This is the fixed body of an upright screw jack that lifts a machine platform. Heights are from the frame's surface, distances from the screw's axis.
- Frame: four M8 threads on a 100 mm square. Allow 1 mm of alignment each way, then 6 mm dowels. Nothing may reach below the surface.
- Lower bearing: 55 mm cup on a shim, seated at 12.5 mm, bringing down 10 kN. A 47 x 7 mm seal enters from below.
- Gear: 60.8 mm across, lowered in from above, turning between 30 and 90 mm.
- Cap: 68 mm spigot, six M6 screws on an 80 mm circle, face at 113 mm.
- Pinion carrier: axis at 60 mm, 55 mm spigot, face 49 mm out, four M6 screws on a 50 mm square.
- Opposite it: M10 x 1 breather and drain, 54 x 42 mm nameplate.
- Plugs 55 x 8 mm can close spare openings.
- Grease inside, coolant mist outside.
- 600 a year.

The gear's room is wider than the openings above and below it, which suits a sand casting with a core. Cut from solid, a 125 x 125 x 113 mm block of iron would start at 12.5 kg, and 600 a year would not pay for die-casting tools.

- **Load path:** the cup's shim rests on a ring from 47 to 55 mm across, 641 mm². 10,000 / 641 = 16 MPa, which is low for ductile iron.
- **Room:** 76 mm across, it clears the gear by 7.6 mm all round and leaves 7 mm walls. The 68 mm top bore lets the gear pass with 3.6 mm a side.
- **Side openings:** two 48 mm holes help to hold the core and let its sand out. Plugs close them in 55 mm seats.
- **Foot:** 12 mm thick, with 10 mm holes for the M8 screws. The body's corners are scooped out to give a spanner room.
- **Drain:** a pocket in the floor leads to it.
- **Casting:** the outer sides that lie along the mould's draw and stay as cast have 1 degree of draft. The base, the top, the carrier's face and the one opposite have none: they are machined flat, and the pattern needs stock there.

CAD program (CadQuery, mm):

```python
"""Housing."""

import math
import cadquery as cq

AXIS_Z = 60
DRAFT = math.tan(math.radians(1))  # on the castings' flat sides
LEAD_IN = 0.7
FOOT, FOOT_T, FOOT_R = 125, 12, 10
BOLT_PITCH, BOLT_HOLE, DOWEL_AT, DOWEL = 100, 10, 54, 6
BODY, SCALLOP_R, SHOULDER_Z, HOUSING_H, ROOT_R = 90, 18, 97, 113, 3
PAD, PAD_AT, PAD_CHAMFER = 65, 49, 5
PORT = 55
PORT_CORE = 48
PLUG_T = 8
ROOM, ROOM_FLOOR, ROOM_TOP, TOP_BORE = 76, 24, 98, 68
VENT_Z, DRAIN_Z, DRAIN_AT, DRAIN_BOSS, DRAIN_SEAT, DRAIN_SUNK, DRAIN_DEEP, PORT_THREAD = 82, 21, 48, 22, 15, 4.5, 16, 10  # ports M10 x 1
SUMP_AT, SUMP_W, SUMP_L = 34, 6, 14  # a pocket in the floor, into which the drain opens
TAP_DEEP = 13
CAP_CIRCLE = 80
TAPER_OD, TAPER_T = 55, 17  # 32006: outside, width
SPAN = 30
CUP_LOW = AXIS_Z - SPAN - TAPER_T
CUP_SHIM = (45, TAPER_OD, 0.5)  # bore, outside, thickness; DIN 988 rings, stacked in steps of 0.05, set the gear's height, and the seat allows for 0.5
CUP_SEAT = CUP_LOW - CUP_SHIM[2]
MAIN_SEAL = (28, 47, 7)  # shaft, outside, width
FLANGE_PITCH = 50


def circle_of(d, count):
    return [(d / 2 * math.cos(a), d / 2 * math.sin(a)) for a in (math.radians(360 * k / count) for k in range(count))]


def square_of(pitch):
    return [(x * pitch / 2, y * pitch / 2) for x, y in ((1, 1), (-1, 1), (-1, -1), (1, -1))]


def octagon(side, corner):
    a, b = side / 2, side / 2 - corner
    return [(a, b), (b, a), (-b, a), (-a, b), (-a, -b), (-b, -a), (b, -a), (a, -b)]


def ridged(points):
    """An outline whose two sides along Y are drafted both ways from a parting on y = 0."""
    outline = []
    for (x, y), (next_x, next_y) in zip(points, points[1:] + points):
        lean = math.copysign(abs(y) * DRAFT / 2, x) * (abs(x) == max(p[0] for p in points))
        outline += [(x - lean, y)] + [(x + lean, 0)] * (x == next_x and y == -next_y)
    return outline


def housing_casting():
    """The outside of the housing, parted on y = 0."""
    body_outline = ridged(square_of(BODY))
    plan = (
        cq.Sketch()
        .polygon(body_outline + body_outline[:1])
        .push(square_of(BOLT_PITCH))
        .circle(SCALLOP_R, mode="s")  # room for the foot bolts' spanner
        .reset()
    )
    body = cq.Workplane("XY", origin=(0, 0, SHOULDER_Z)).placeSketch(plan).extrude(FOOT_T / 2 - SHOULDER_Z)

    top = body.faces(">Z")
    corners = sorted((cq.Vector(v.X, v.Y, 0) for v in top.vertices().vals()), key=lambda v: math.atan2(v.y, v.x))
    on_rim = lambda v: v.normalized() * (BODY / 2) + cq.Vector(0, 0, HOUSING_H)
    rim = cq.Wire.assembleEdges(
        [cq.Edge.makeThreePointArc(on_rim(a), on_rim(a + b), on_rim(b)) for a, b in zip(corners, corners[1:] + corners)]
    )
    shoulder = cq.Solid.makeLoft([top.wires().val(), rim], True)

    rise = FOOT / 4 * DRAFT
    foot_side = (
        cq.Workplane("YZ")
        .polyline([(-FOOT / 2, 0), (FOOT / 2, 0), (FOOT / 2, FOOT_T - rise), (0, FOOT_T + rise), (-FOOT / 2, FOOT_T - rise)])
        .close()
        .extrude(FOOT, both=True)
    )
    foot_outline = ridged(square_of(FOOT))
    foot_plan = cq.Sketch().polygon(foot_outline + foot_outline[:1]).vertices(">Y or <Y").fillet(FOOT_R).reset()
    foot = cq.Workplane("XY").placeSketch(foot_plan).extrude(2 * FOOT_T).intersect(foot_side)

    casting = (
        body.union(cq.Workplane(obj=shoulder))
        .union(foot)
        .edges(cq.selectors.BoxSelector((-PAD_AT, -PAD_AT, FOOT_T - 1), (PAD_AT, PAD_AT, FOOT_T + 1)))
        .fillet(ROOT_R)
    )

    for side in (1, -1):
        casting = casting.union(
            cq.Workplane(cq.Plane((0, side * (BODY / 2 - 1), AXIS_Z), (1, 0, 0), (0, side, 0)))
            .polyline(octagon(PAD, PAD_CHAMFER))
            .close()
            .extrude(PAD_AT - BODY / 2 + 1, taper=1)
        )
        casting = casting.union(
            cq.Workplane(cq.Plane((side * PAD_AT, 0, AXIS_Z), (0, 0, -1), (1, 0, 0)))
            .polyline(ridged(octagon(PAD, PAD_CHAMFER)))
            .close()
            .extrude(-side * (PAD_AT - BODY / 2 + 2))
        )

    half, lean = DRAIN_BOSS / 2, DRAIN_BOSS / 2 * DRAFT
    drain_boss = (
        cq.Workplane("XY", origin=(0, 0, FOOT_T / 2))
        .polyline([(0, half), (lean - DRAIN_AT, half), (-DRAIN_AT, 0), (lean - DRAIN_AT, -half), (0, -half)])
        .close()
        .extrude(AXIS_Z / 2)
    )
    return casting.union(drain_boss)


def housing_room():
    """The cored room and the bores above and below it, with their lead-ins."""
    seal, cup, top = MAIN_SEAL[1], TAPER_OD, TOP_BORE
    sink = LEAD_IN / math.tan(math.radians(30))
    section = [
        (0, 0),
        (seal + 2 * LEAD_IN, 0),
        (seal, sink),
        (seal, CUP_SEAT),
        (cup, CUP_SEAT),
        (cup, ROOM_FLOOR - sink),
        (cup + 2 * LEAD_IN, ROOM_FLOOR),
        (ROOM - 6, ROOM_FLOOR),
        (ROOM, ROOM_FLOOR + 3),
        (ROOM, ROOM_TOP - 6),
        (top, ROOM_TOP),
        (top, HOUSING_H - sink),
        (top + 2 * LEAD_IN, HOUSING_H),
        (0, HOUSING_H),
    ]
    return cq.Workplane("XZ").polyline([(d / 2, z) for d, z in section]).close().revolve(360, (0, 0, 0), (0, 1, 0))


def housing_sump():
    return (
        cq.Workplane("XY", origin=(-SUMP_AT, 0, DRAIN_Z - PORT_THREAD / 2 - 0.5))
        .slot2D(SUMP_L, SUMP_W, 90)
        .extrude(SUMP_L)
    )


def make_housing():
    inner = cq.Workplane(cq.Plane((PAD_AT, 0, AXIS_Z), (0, 1, 0), (1, 0, 0)))
    outer = cq.Workplane(cq.Plane((-PAD_AT, 0, 0), (0, -1, 0), (-1, 0, 0)))

    housing = housing_casting().cut(housing_room()).cut(housing_sump())

    # foot bolts and dowels
    housing = (
        housing.copyWorkplane(cq.Workplane("XY", origin=(0, 0, FOOT_T + 2)))
        .pushPoints(square_of(BOLT_PITCH))
        .hole(BOLT_HOLE, FOOT_T + 2)
        .pushPoints(circle_of(2 * DOWEL_AT, 4))
        .hole(DOWEL, FOOT_T + 2)
    )

    # cap screws
    housing = (
        housing.copyWorkplane(cq.Workplane("XY", origin=(0, 0, HOUSING_H)))
        .pushPoints(circle_of(CAP_CIRCLE, 6))
        .hole(6, TAP_DEEP)
    )

    # plugged ports
    for side in (1, -1):
        housing = (
            housing.copyWorkplane(cq.Workplane(cq.Plane((0, side * PAD_AT, AXIS_Z), (1, 0, 0), (0, side, 0))))
            .pushPoints([(0, 0)])
            .cboreHole(PORT_CORE, PORT, PLUG_T, PAD_AT)
        )

    # flanged port
    housing = (
        housing.copyWorkplane(inner)
        .pushPoints([(0, 0)])
        .cskHole(PORT, PORT + 2 * LEAD_IN, 60, PAD_AT)
        .pushPoints(square_of(FLANGE_PITCH))
        .hole(6, TAP_DEEP)
    )

    # vent and drain
    return (
        housing.copyWorkplane(outer)
        .pushPoints([(0, VENT_Z)])
        .hole(PORT_THREAD, DRAIN_DEEP)
        .pushPoints([(0, DRAIN_Z)])
        .cboreHole(PORT_THREAD, DRAIN_SEAT, DRAIN_SUNK, DRAIN_DEEP)
        .pushPoints([(0, DRAIN_Z)])
        .hole(PORT_THREAD - 1, DRAIN_DEEP + 2)
    )


result = make_housing()
```
